The cap closes the sensor end of a nutrunner's motor against oil mist and carries the sensor's lead outlet. Heights are from the bracket face that it stands on.

- Fits over a neck of 47.85 mm diameter and 16.3 mm height, with a 1.5 mm O-ring in a groove of 45.6 mm diameter between 7.4 and 9.5 mm. Two M3 threads go right through the neck's wall from the side at 5 mm, opposite each other, one of them 80 degrees clockwise from the outlet, seen from above.
- The turning shaft ends at 35.5 mm.
- Lead outlet: 23 x 24 mm base, centred at 23 mm height. It needs a flat seat, two M2.5 threads 14 mm apart, and an 8.2 mm hole 5.5 mm above its centre and 3.5 mm to the left of it, seen from outside.
- M5 screws with 8.5 mm heads must pass outside on a 70 mm circle, 45 degrees to either side of the outlet.
- Handling loads only. 200 a year.

Most of the cap is a plain round cup, so it is turned from 6061: 52 mm outside, 48 mm inside and 40.5 mm high. The 2 mm wall is ample for handling. Under the 2.5 mm roof the shaft's end has 2.5 mm of room. A small chamfer at the rim leads the cup over the O-ring.

The outlet cannot seat on a curve. A band is therefore left when turning and milled away except for a pad of 25 x 25 mm, flat at 26.5 mm from the axis. The pad also thickens the wall at the two M2.5 threads to about 3.5 mm, where the plain wall would give 2 mm.

Two 3.4 mm holes near the rim take the side screws, below the O-ring. The threads of these screws open into the sensor's room, as do the outlet's two, so all four screws go in with medium thread locker, which also keeps the oil mist out. The O-ring slides over both 3.4 mm holes as the cup goes on, springs into them by up to the 0.3 mm that it is squeezed, and could be cut by sharp inner edges. These edges are therefore rounded to 0.3 mm. At 26 mm radius the cup stays clear of the passing M5 heads, which reach in to 30.75 mm.

CAD program (CadQuery, mm):

```python
"""Resolver cap."""

import cadquery as cq

CAP_TOP_Z = 221
FLOAT = 0.1  # round the outlet's nose, which sits in the wire hole
LEAD_IN = 0.4
CLEAR = {2.5: 2.9, 3: 3.4, 4: 4.5, 5: 5.5}
DECK_Z = 33
FRONT_H = 7.5
MOTOR_FRAME_Z, MOTOR_FRAME_L = DECK_Z + FRONT_H, 132
REAR_Z, REAR_H = MOTOR_FRAME_Z + MOTOR_FRAME_L, 8
STEP_R = 5.5  # the cutter's radius beside the pad
CAP_D = 52
CAP_WALL = 2
CAP_R = 4
CAP_BORE = CAP_D - 2 * CAP_WALL
CAP_Z = REAR_Z + REAR_H
CAP_H = CAP_TOP_Z - CAP_Z
CAP_SCREW_Z, CAP_SCREW_ANGLES = 5, (-80, 100)
CAP_SCREW_EDGE_R = 0.3  # inside, where the O-ring slides over the screw holes
CAP_ROOF, CAP_INSIDE_R = 2.5, 2
PAD_X, PAD_W, PAD_FROM, PAD_TO = 26.5, 25, 10.5, 35.5
OUTLET_T = 9
OUTLET_SCREW_X = 7
WIRE_HOLE_X = -3.5
WIRE_HOLE_Y = 5.5
NOSE_D = 8
RESOLVER_OUTLET_Z = 203.5


def cap_pad():
    """The cap with the pad for its outlet."""
    return (
        cq.Workplane("XY", origin=(0, 0, PAD_FROM))
        .circle(CAP_D / 2)
        .extrude(PAD_TO - PAD_FROM)
        .union(
            cq.Workplane("XY", origin=(0, 0, PAD_FROM))
            .box(PAD_X, PAD_W, PAD_TO - PAD_FROM, centered=(False, True, False))
        )
        .edges("|Z")
        .edges("<X")
        .fillet(STEP_R)
    )


def outlet_holes(reach, height):
    """The wire hole and the two threads under a lead outlet."""
    face = cq.Workplane("YZ", origin=(reach, 0, height))
    wire_hole = (
        face.pushPoints([(WIRE_HOLE_X, WIRE_HOLE_Y)])
        .circle(NOSE_D / 2 + FLOAT)
        .extrude(-OUTLET_T)
    )
    threads = (
        cq.Workplane("YZ", origin=(reach, 0, height))
        .pushPoints([(side * OUTLET_SCREW_X, 0) for side in (-1, 1)])
        .circle(2.5 / 2)
        .extrude(-OUTLET_T)
    )
    return wire_hole.union(threads)


cap = (
    cq.Workplane("XY")
    .circle(CAP_D / 2)
    .extrude(CAP_H)
    .faces(">Z")
    .edges()
    .fillet(CAP_R)
    .union(cap_pad())
)

room = (
    cq.Workplane("XZ")
    .lineTo(CAP_BORE / 2 + LEAD_IN, 0)
    .lineTo(CAP_BORE / 2, LEAD_IN)
    .lineTo(CAP_BORE / 2, CAP_H - CAP_ROOF - CAP_INSIDE_R)
    .tangentArcPoint((-CAP_INSIDE_R, CAP_INSIDE_R))
    .lineTo(0, CAP_H - CAP_ROOF)
    .close()
    .revolve(360, (0, 0), (0, 1))
)
cap = cap.cut(room)

screw_hole = (
    cq.Workplane("YZ", origin=(CAP_D / 2, 0, CAP_SCREW_Z))
    .circle(CLEAR[3] / 2)
    .extrude(-2 * CAP_WALL)
)
for angle in CAP_SCREW_ANGLES:
    cap = cap.cut(screw_hole.rotate((0, 0, 0), (0, 0, 1), angle))

# Of all edges, only the holes' inner ones lie this near to the axis at the screws' height
cap = (
    cap.edges()
    .filter(lambda e: (e.positionAt(0.5) - cq.Vector(0, 0, CAP_SCREW_Z)).Length < CAP_BORE / 2 + 0.1)
    .fillet(CAP_SCREW_EDGE_R)
)

result = cap.cut(outlet_holes(PAD_X, RESOLVER_OUTLET_Z - CAP_Z))
```
